All cables and air for a handling robot enter through one removable panel on the back of its connector box; 200 panels are needed a year. The box is 210 mm wide, and its opening is 170 mm long down a slope 22.5° from vertical. Measured from the top of the slope, M4 threads wait at 16, 86 and 156 mm, 88 mm either side of the middle, in flanges that leave 158 mm clear between them. The panel must hold two Ø40 mm sockets with 50 mm square flanges (M4 on a 40 mm square) whose plugs are Ø46 mm, one Ø20 mm socket with a 30 mm flange (M3 on a 23 mm square), and an M14 × 1 air union, and must stand the pull of hanging cables in a dusty hall.

The two large plugs are gripped by hand, so they set the layout. They sit side by side, 72 mm apart and 96 mm down the slope, which leaves 26 mm between their collars for fingers. The air union goes above them at 32 mm and the small socket below at 146 mm, both on the middle line. All flanges then lie inside the 158 mm between the box's own flanges.

Steel S235, 4 mm thick, is stiff enough to stay flat and thick enough to tap. The M4 socket screws get nearly six turns and the air union four, so no nuts are needed behind.

The plate is 177 × 210 mm. It laps the opening by 3 mm at the top and 4 mm at the bottom, which gives sealant a land. A laser cuts the outline and plain holes; the threads are tapped in a jig. The plate needs no bend.

The part in CadQuery (millimetres):

```python
"""Connector panel."""

import cadquery as cq


def corners(u, v):
    return [(u, v), (-u, v), (-u, -v), (u, -v)]


def spots(place, points):
    return [(place[0] + u, place[1] + v) for u, v in points]


M4_CLEAR = 4.5
BOX_SHEET = 4
BOX_HALF = 105
PANEL_LENGTH = 170
PANEL_SCREWS = [(s, y) for s in (16, 86, 156) for y in (-88, 88)]
MAIN_SOCKETS, MAIN_SOCKET_D, MAIN_SOCKET_HOLES = [(96, -36), (96, 36)], 40, corners(20, 20)
USER_SOCKET_D, USER_SOCKET_HOLES, AIR_THREAD = 20, corners(11.5, 11.5), 14
PANEL_USER, PANEL_AIR = (146, 0), (32, 0)


def make_connector_panel():
    panel = (
        cq.Workplane("XY")
        .box(PANEL_LENGTH + 7, 2 * BOX_HALF, BOX_SHEET, centered=(False, True, False))
        .translate((-3, 0, 0))
        .edges("|Z")
        .fillet(3)
    )
    holes = [
        (PANEL_SCREWS, M4_CLEAR),
        (MAIN_SOCKETS, MAIN_SOCKET_D + 0.5),
        ([PANEL_USER], USER_SOCKET_D + 0.5),
        ([p for at in MAIN_SOCKETS for p in spots(at, MAIN_SOCKET_HOLES)], 4),  # Socket screws
        (spots(PANEL_USER, USER_SOCKET_HOLES), 3),  # User socket screws
        ([PANEL_AIR], AIR_THREAD),  # Air fitting
    ]
    for points, d in holes:
        panel = panel.faces(">Z").workplane(origin=(0, 0, 0)).pushPoints(points).hole(d)
    return panel


result = make_connector_panel()
```
